A cable-carrier arm is bolted to the outside of a cart's 4 mm side skirt, which is too thin to hold threads. Design the piece behind the skirt that takes the bolts.

Datum: the point midway between the two bolts, on the skirt's inner face. The bolts are M8 x 20, at 37 mm above and 37 mm below it. Washer, arm and skirt use up 10.6 mm of their length. A cable grommet with a 23 mm lip sits 35 mm ahead of the datum and 22 mm above it. The deck is 87 mm above. A frame beam stands 68 mm behind the skirt.

If somebody steps on the arm, the upper bolt pulls with 1.3 kN. The back can't be reached with a spanner once the cart is built. 40 a year.

With no spanner access behind, the threads must be fixed to the cart. A welded S235 pad with two tapped M8 holes, 74 mm apart, does that.

The bolts reach 20 - 10.6 = 9.4 mm past the skirt. A 10 mm pad uses all of that thread, and no bolt end sticks out towards the cable. For 1.3 kN this is ample.

The pad is 110 high, which leaves 18 mm beyond each hole's centre and spreads the pull over more of the thin skirt. Its width is set by the grommet, whose lip comes to 23.5 mm from the bolt line. At 40 mm wide the pad stops at 20 mm, so they don't touch.

It is laser-cut as a plain rectangle, then drilled and tapped. Small enough to tumble, it needs no edge work by hand.

The model, in FreeCAD:

```python
"""Arm pad. Welded behind the skirt to take the arm's bolts."""

import FreeCAD as App
import Part
from FreeCAD import Vector

POST_FOOT, POST_TOP, POST_FRONT = 280, 394, 345  # the arm's upright flange on the skirt: lower and upper end, from the floor, and front edge, from the deck's front end
POST_BOLT = 20
ARM_BOLT_SPOTS = [(POST_FRONT + POST_BOLT, z) for z in (POST_FOOT + POST_BOLT, POST_TOP - POST_BOLT)]
PAD, PAD_T = (40, 110), 10
PAD_AT = (POST_FRONT + POST_BOLT, (POST_FOOT + POST_TOP) / 2)
PAD_TAPS = [(0, z - PAD_AT[1]) for _, z in ARM_BOLT_SPOTS]

pad = Part.makeBox(*PAD, PAD_T, Vector(-PAD[0] / 2, -PAD[1] / 2, 0))
for x, y in PAD_TAPS:
    pad = pad.cut(Part.makeCylinder(4, PAD_T + 2, Vector(x, y, -1)))  # M8

result = pad
Part.show(result)
```
